Design the board that joins a pump motor's windings to its three-phase supply, 380 V in star or 220 V in delta. It carries eight brass M4 x 20 hexagon screws as studs, heads down: six for the windings, two for thermal protectors. Heads are 7 mm across flats and 2.8 mm high. Each stud takes a 3.2 mm nut, up to four 0.8 mm lugs or links, a 0.5 mm washer and another 3.2 mm nut, all tightened from above. The links are 9 mm wide with holes 16 mm apart, and must fit both along and across the rows.

The board sits on two earthed aluminium bosses, 8 mm across, 32 mm apart, tapped M4 and 9.5 mm deep. Measured from their midpoint, there is room for 38 mm each way along their line and 19 mm across it, where leads rise. The box is closed, but the windings below can reach 145 °C. We need 4,000 a year.

The board must insulate 380 V and keep its nuts tight on a hot motor. I chose compression-moulded bakelite, a thermoset that doesn't soften with heat as a thermoplastic would.

- **Layout:** two rows of four studs on a 16 mm grid let the same links lie either way. In delta, the 9 mm links stay 7 mm apart. The block is 64 x 32 x 12 mm.
- **Stud heads:** hexagon pockets, 7.2 mm across flats, stop the studs turning. They are 6 mm deep, so each head sits 3.2 mm above the underside. That makes the surface path to an earthed boss over 6 mm; a flush head would have about 3.5 mm.
- **Stud length:** 6 mm of board and a 10.1 mm stack use 16.1 of the 20 mm.
- **Fixing screws:** two M4 x 12 pan heads sit in recesses on a 4 mm floor, 8.1 mm below the links. On the top face they would almost touch them.
- **Moulding:** sides have 1.5° of draft, holes and pockets 1°, and everything opens straight up or down.

The model, in CadQuery:

```python
"""Terminal board."""

import math

import cadquery as cq

DRAFT = 1.5
STUD_PITCH = 16
BOARD_T = 12
STUD_HEAD_Z = 6
LID_FLOOR = 4
M4_CLEAR = 4.5
STUDS = [((i - 1.5) * STUD_PITCH, side * STUD_PITCH / 2) for side in (-1, 1) for i in range(4)]


def drill(body, z, places, diameter, depth, taper=0):
    """Holes that go in against the plane's normal."""
    return (
        body.copyWorkplane(cq.Workplane("XY", origin=(0, 0, z)))
        .pushPoints(places)
        .circle(diameter / 2)
        .cutBlind(-depth, taper=taper)
    )


# Six winding studs and two for the protectors, their heads sunk in hexagon pockets
outline = cq.Sketch().rect(4 * STUD_PITCH, 2 * STUD_PITCH).vertices().fillet(3)
board = cq.Workplane("XY").placeSketch(outline).extrude(BOARD_T, taper=DRAFT)

# The pockets are widest at the underside, with corners along x
pocket_flats = 2 * (3.6 + STUD_HEAD_Z * math.tan(math.radians(1)))
pockets = (
    cq.Workplane("XY")
    .pushPoints(STUDS)
    .polygon(6, pocket_flats / math.cos(math.pi / 6))
    .extrude(STUD_HEAD_Z, taper=1)
)
board = board.cut(pockets)

screws = [(-STUD_PITCH, 0), (STUD_PITCH, 0)]
recesses = (
    cq.Workplane("XY", origin=(0, 0, LID_FLOOR))
    .pushPoints(screws)
    .circle(4.3)
    .extrude(BOARD_T, taper=-1)
)
board = board.cut(recesses)

board = drill(board, BOARD_T, STUDS, M4_CLEAR, BOARD_T, taper=1)
board = drill(board, LID_FLOOR, screws, 4.8, LID_FLOOR, taper=1)

result = board
```
